The door of a pipe saw's housing is a folded pan of 2 mm steel sheet, 312 mm wide and 572 mm high. Its hinge screws need something to bite into behind the sheet.

- Hinges: two, 488 mm apart, pins 1.5 mm outside the door's edge, each with two countersunk M4 screws. The screws sit 10.5 mm in from the door's hinge edge, 231.5 and 256.5 mm above and below mid-height.
- Screw length left behind the sheet: 5 mm.
- Folds: the sheet's back is flat only from 4 mm inside the door's outer edges.
- Room: 84 mm across from there to the window pane, and 12 mm deep to the door's seal.
- Load: the door weighs about 4 kg and swings through 180°.
- Indoors, in plastic dust.
- Quantity: 60 a year.

Two millimetres of sheet would give an M4 screw fewer than three turns of thread. A bar behind it solves that: 4 mm thick, it gives 4 / 0.7 = 5.7 turns, and the 5 mm of screw passes right through it.

The load is small. The door's 40 N acts 157.5 mm from the hinge pins, so the upper hinge is pulled with 40 × 157.5 / 488 = 13 N.

I saw the part from 20 × 4 mm flat bar in S235, which welds readily to the door and is painted with it. Only four tapped holes are added. They lie 6.5 mm from one long edge, because the bar has to start 4 mm inside the door's edge to clear the fold.

Two short pads would hold the screws as well. One bar of 564 mm runs from fold to fold and also stiffens the sheet between the hinges.

The model, in build123d:

```python
"""Hinge strip. The origin is the middle of the door, on the back of its sheet; x runs away from the hinges, y up and z outward."""

from build123d import *

DOOR_W = 312
DOOR_H = 572
DOOR_T = 2
DOOR_GAP = 3
HINGE_STRIP = (20, 4)
HINGE_X = -(DOOR_W + DOOR_GAP) / 2
HINGE_Y = 244
HINGE_HOLE_X = 12
HINGE_HOLE_Y = 12.5
CUT, LOW = Mode.SUBTRACT, (Align.CENTER, Align.CENTER, Align.MIN)
CENTRE = [(0, 0)]


def slab(x0, x1, y0, y1, z0, z1, mode=Mode.ADD):
    with Locations(((x0 + x1) / 2, (y0 + y1) / 2, (z0 + z1) / 2)):
        Box(abs(x1 - x0), abs(y1 - y0), abs(z1 - z0), mode=mode)


def boss(d, z0, z1, at=CENTRE, on=Plane.XY, mode=Mode.ADD):
    with Locations(*[on.location * Pos(x, y, min(z0, z1)) for x, y in at]):
        Cylinder(d / 2, abs(z1 - z0), align=LOW, mode=mode)


def drill(d, z0, z1, at=CENTRE, on=Plane.XY):
    boss(d, z0, z1, at, on, CUT)


def hinge_holes(side):
    return [(HINGE_X + side * HINGE_HOLE_X, i * HINGE_Y + j * HINGE_HOLE_Y) for i in (-1, 1) for j in (-1, 1)]


with BuildPart() as strip:  # it backs the door's hinge edge and takes the screws
    (width, t), edge, end = HINGE_STRIP, 2 * DOOR_T - DOOR_W / 2, DOOR_H / 2 - 2 * DOOR_T
    slab(edge, edge + width, -end, end, -t, 0)
    drill(4, -t, 0, hinge_holes(1))

result = strip.part
```
